On each side of a toy quadcopter's camera we want something that looks like a round tilt motor and is in fact the pivot. There is no motor; a child turns the head by hand. Pushed against its stops, the head loads each side with up to 7 N.

Measure inward from the outer face of the yoke's arm. The ABS arm is 2 mm thick, 17 mm high and rounded about the pivot, with a 7.05 mm bore. The head's cheek starts at 2.25 mm. It has a ring seat, 7.66 mm across, down to 3.95 mm, then a 5.4 mm bore down to 6 mm. A rubber ring, 5 mm bore and 1.5 mm cord, sits in that seat; it must be squeezed, and must not escape into the gap. The cap goes in last, from outside, and is never removed. It should weigh next to nothing. We need 200,000 a year.

Since the arm is ABS and the cap never comes off, I make the cap in ABS too and glue it with solvent; no screw spoils the look of a motor.

Outside, it is a shallow drum, 16 mm across and 4.2 mm high with a bevelled edge, which just fits within the arm's rounded end. It is hollow behind a face of 1.1 mm, so it is light. A tube runs from the plug to that face. Cored only from the pin's end, it would have a wall of 2.3 mm, twice the face's own, and leave a sink mark in the middle of the face. So the face has a round recess, 5 mm across and 5.2 mm deep, like a motor's bearing seat, and the pin's core ends level with the plug's shoulder; that leaves walls of 1 to 1.3 mm, and a floor of 1 mm between recess and core.

A 7 mm plug fills the arm's bore for its whole 2 mm. Its end is the shoulder that keeps the rubber ring in its seat. From there a 5.2 mm pin runs on to a depth of 5.6 mm, into the head's bore with 0.2 mm of play. It stretches the ring slightly and squeezes it against the seat, which gives the friction.

The pin is cored out to a wall of about 1 mm. Even 7 N at its tip, 3.6 mm from the shoulder, gives only about 2 MPa in that wall. The floor of the recess carries the bending 0.9 mm further out, to the plug's wall; by a rough sum it sees about 10 MPa, where ABS bears about 40.

The model, in OpenSCAD:

```openscad
/*
Pivot cap. From its bearing face, outward: a dummy tilt motor, whose plug is solvent-glued into the yoke and whose pin carries the head.
*/

$fn = 96;
eps = 0.01;

CASE_WALL = 0.9;
DRAFT = 0.6;
ARM_X = 16;
ARM_T = 2;
CAP_D = 16;
CAP_T = 4.2;
CAP_PLUG_D = 7;
CAP_PIN_D = 5.2;
CAP_PIN_X = 12.4;
CAP_RECESS_D = 5;
CAP_FLOOR = 1;  // the floor parts the recess from the pin's core

pin_end = CAP_PIN_X - ARM_X - ARM_T;

// A boss, pin or cored hole along z: d across at its tip, wider toward its root.
// The tip can be chamfered; the root runs on by over, into what it joins or opens.
module peg(d, root, tip, draft = DRAFT, chamfer = 0, over = eps) {
    dir = sign(tip - root);
    start = root - dir * over;
    shoulder = tip - dir * chamfer;
    rotate_extrude()
        polygon([
            [0, start],
            [d / 2 + abs(tip - start) * tan(draft), start],
            [d / 2 + chamfer * tan(draft), shoulder],
            if (chamfer > 0) [d / 2 - chamfer, tip],
            [0, tip]
        ]);
}

difference() {
    union() {
        difference() {
            peg(CAP_D, 0, CAP_T, chamfer = 1.1, over = 0);
            peg(CAP_D - 2 * CASE_WALL - 0.6, 0, CAP_T - CASE_WALL - 0.2);
        }
        peg(CAP_PLUG_D + 0.6, CAP_T - CASE_WALL, 0);
        peg(CAP_PLUG_D, 0, -ARM_T, draft = 0, chamfer = 0.3);
        peg(CAP_PIN_D, -ARM_T, pin_end, draft = 0, chamfer = 0.3);
    }
    peg(CAP_PIN_D - 2 * CASE_WALL - 0.3, pin_end, -ARM_T, draft = 0.5);
    peg(CAP_RECESS_D, CAP_T, CAP_FLOOR - ARM_T);  // like a motor's bearing seat; keeps the face free of sink marks
}
```
